Three 8 mm cables enter an instrument through a conduit in its front panel. If someone tugs the conduit, the plugs inside must feel nothing. Design what holds the cables' clamps.

Datum: middle of the panel's lower outer edge, y inward. The panel's inner face is at y 3. The conduit's nut, 38 mm across flats, is centred at x 0, z 96 and its thread ends at y 11. Two M6 screws pass through the panel from inside at x ±31.5, z 90; they hold handle parts outside and can hold this too.

One cable goes straight inward and needs a clamp at y 42. The others turn left and right and need clamps at x ±80 and ±150, y 44. The clamps are for M3 screws, 9 mm from the cable's middle. Each cable may pull 50 N. Keep above z 60, for a circuit board, and within x ±190. Forty a year.

The two handle screws are already there, so the bracket hangs on them and the front panel needs no more holes. It is laser-cut and folded from 2 mm 5052-H32 aluminium, left unpainted because it is inside.

Its main part is a flat strip, 330 mm long, from y 16 to y 54 with its top at z 80. That holds all five clamps, on pressed-in M3 nuts, so the fitter needs no spanner below. The inner edge folds down 12 mm and keeps the long strip from bending; it ends at z 68, above the board's space.

Two ears, from x 24 to 42 on each side, rise against the panel to z 100 and take the M6 screws in 6.6 mm holes. They pass the conduit's nut by 5 mm at its flats, and by 2 mm if it stops with a corner toward them. A tug on the straight cable presses the ears onto the panel, and the two side cables pull against each other. If only one of those pulls, its 50 N at y 44 twists the bracket, and the ears hold that with 50 x 41 / 63 = 33 N each. This bends an ear, 18 mm wide, 11 mm below its screw: 30 MPa, where the sheet yields at about 190.

The part in CadQuery (millimetres):

```python
"""Trunk bracket."""

import math
import cadquery as cq

THICK = 2
CLEAR = {2: 2.4, 2.5: 2.9, 3: 3.4, 4: 4.5, 5: 5.5, 6: 6.6, 8: 9}
CLINCH_HOLE = {3: 4.2, 4: 5.4, 5: 6.4}
BOTH = (-1, 1)
CABLE_D = 8
P_CLAMP = (8, 1, 5)  # its width, its thickness, and from the cable's side to the screw
END_T = 3
HANDLE_Z = 90
POST_X0 = 22
POST_W = 19
ANCHOR_X, ANCHOR_YS, ANCHOR_Z, ANCHOR_EAR, ANCHOR_LIP = 165, (16, 54), 78, (24, 42, 22), 12  # the trunk's bracket inside the front panel
TRUNK_CLAMPS = [((0, 42), 0), *(((s * x, 44), -90) for s in BOTH for x in (80, 150))]


def polar(r, angle):
    return r * math.cos(math.radians(angle)), r * math.sin(math.radians(angle))


def fold(x, width, t, outer, inner):
    """A sheet with one bend, centred on x. Its faces follow the y, z paths outer and inner, and the bend has the inside radius t."""
    return (
        cq.Workplane("YZ", origin=(x - width / 2, 0, 0))
        .polyline([*outer, *reversed(inner)])
        .close()
        .extrude(width)
        .edges(cq.selectors.NearestToPointSelector((x, *outer[1])))
        .fillet(2 * t)
        .edges(cq.selectors.NearestToPointSelector((x, *inner[1])))
        .fillet(t)
    )


def clamp_screws(clamps, d):
    """Where the screws of these P-clamps stand."""
    points = []
    for (x, y), angle in clamps:
        dx, dy = polar(d / 2 + P_CLAMP[2], angle)
        points.append((x + dx, y + dy))
    return points


def make_trunk_bracket():
    """It hangs on the screws of the handle's posts, and its clamps take the pull of the trunk's cables"""
    (y0, y1), (x0, x1, high) = ANCHOR_YS, ANCHOR_EAR
    top = ANCHOR_Z + THICK
    part = fold(
        0, 2 * ANCHOR_X, THICK,
        [(y1, top - ANCHOR_LIP), (y1, top), (y0, top)],
        [(y1 - THICK, top - ANCHOR_LIP), (y1 - THICK, ANCHOR_Z), (y0, ANCHOR_Z)],
    )
    for s in BOTH:
        ear = fold(
            s * (x0 + x1) / 2, x1 - x0, THICK,
            [(END_T, ANCHOR_Z + high), (END_T, ANCHOR_Z), (y0, ANCHOR_Z)],
            [(END_T + THICK, ANCHOR_Z + high), (END_T + THICK, top), (y0, top)],
        )
        part = part.union(ear)
    post_holes = (
        cq.Workplane("XZ", origin=(0, END_T, 0))
        .pushPoints([(s * (POST_X0 + POST_W / 2), HANDLE_Z) for s in BOTH])
        .circle(CLEAR[6] / 2)
        .extrude(-THICK)
    )
    clamp_holes = (
        cq.Workplane("XY", origin=(0, 0, ANCHOR_Z))
        .pushPoints(clamp_screws(TRUNK_CLAMPS, CABLE_D))
        .circle(CLINCH_HOLE[3] / 2)
        .extrude(THICK)
    )
    return part.cut(post_holes).cut(clamp_holes)


result = make_trunk_bracket()
```
